- One of two lengthwise top members of a small welded tower that carries a laser scanner on a tracked robot.
- At each end it meets a leg of 25 x 1.5 mm round stainless tube. The centre lines cross 185 mm each side of the middle.
- From there each leg runs 213 mm lengthwise away from the middle, 225 mm outward and 211 mm down.
- Two 25 mm crosswise tubes join it 165 mm each side of the middle, and a 4 mm stainless deck lies on top.
- Worst load: 550 N downward, from half the tower's top in a 4 g knock.
- Wet mine air, no upkeep of paint.
- 20 a year.

A leg of 25 x 1.5 tube asks for the same tube here, because two equal tubes cut at half their angle meet in matching ovals and weld all round. In 304 the joint needs no paint.

The leg is 375 mm long and runs 213 mm of that lengthwise, so the bend is 55.4 degrees and each end is sawn at 27.7 degrees from square. Both cuts face the same way round the tube. It measures 383 mm along its longest line and 357 along its shortest, with 370 between the crossing points.

For strength I put the whole 550 N at mid span on free ends, which is worse than the welded deck will do: 550 x 370 / 4 = 51 N m. The tube's section modulus is 614 mm³, so that is 83 MPa, against about 205 at yield.

The crosswise tubes are shaped to fit this one, and the deck is welded along its top.

Three 3 mm holes are vents. The crosswise tubes are shut by this tube's wall, and the legs by the solid balls at their feet, so without vents hot air would blow through the last bead of each weld that closes them. Two holes are on the longest line, 165 mm each side of the middle, where the end of a crosswise tube covers them. That line faces inward and up, so each hole sits 8.6 mm above the crosswise tube's centre line, with its edge still 1.4 mm inside that tube's 22 mm bore. The third is on the shortest line, which faces outward and down, 140 mm from the middle, and is plugged once the welded tower is cold. As all three lie in the plane of the bends, the same tube fits either side of the tower.

The holes keep away from mid span, but free ends would flatter them, as they lie near the welded corners. With both ends held rigid, the bending there is at most 550 x 370 / 8 = 25 N m or 41 MPa, and even three times that at a hole's edge is 124 MPa, against about 205 at yield.

The part in build123d (millimetres):

```python
"""Side tube. It lies along x with its middle at the origin; +y points to the inside of both bends, which is outward and down in the tower."""

import math
from build123d import *

SIDES = (-1, 1)  # rear, front end
TUBE_D = 25
NECK_L = 28
ARM_Z = 495.5
ARM_H = 75
TIP_X = 398
TIP_Y = 386
KNEE_X = 185
KNEE_Y = 161
KNEE_Z = 772
STRUT_WALL = 1.5
RUNG_X = 165  # the crosswise tubes
VENT_D = 3
VENT_X = 140  # the vent to the outside, plugged after welding
FOOT_BALL = Vector(TIP_X, TIP_Y, ARM_Z + ARM_H / 2 + NECK_L)
STRUT = FOOT_BALL - Vector(KNEE_X, KNEE_Y, KNEE_Z)
MITRE = STRUT.get_angle(Vector(1, 0, 0)) / 2


def tube(tube_wall, start, end, d=TUBE_D):
    with BuildSketch(Plane.YZ.offset(start)) as sketch:
        Circle(d / 2)
        Circle(d / 2 - tube_wall, mode=Mode.SUBTRACT)
    extrude(sketch.sketch, end - start)


def mitre(x, way):
    split(bisect_by=Plane((x, 0, 0), z_dir=(way, -math.tan(math.radians(MITRE)), 0)), keep=Keep.TOP)


def vent(x, way):
    """A hole through one wall only, on the +y or -y side."""
    with Locations(Pos(x, 0, 0) * Rot(-90 * way, 0, 0)):
        Cylinder(VENT_D / 2, TUBE_D, align=(Align.CENTER, Align.CENTER, Align.MIN), mode=Mode.SUBTRACT)


with BuildPart() as part:
    tube(STRUT_WALL, -KNEE_X - TUBE_D, KNEE_X + TUBE_D)
    for end in SIDES:
        mitre(end * KNEE_X, -end)
    for end in SIDES:
        vent(end * RUNG_X, -1)  # into the crosswise tube
    vent(VENT_X, 1)

result = part.part
```
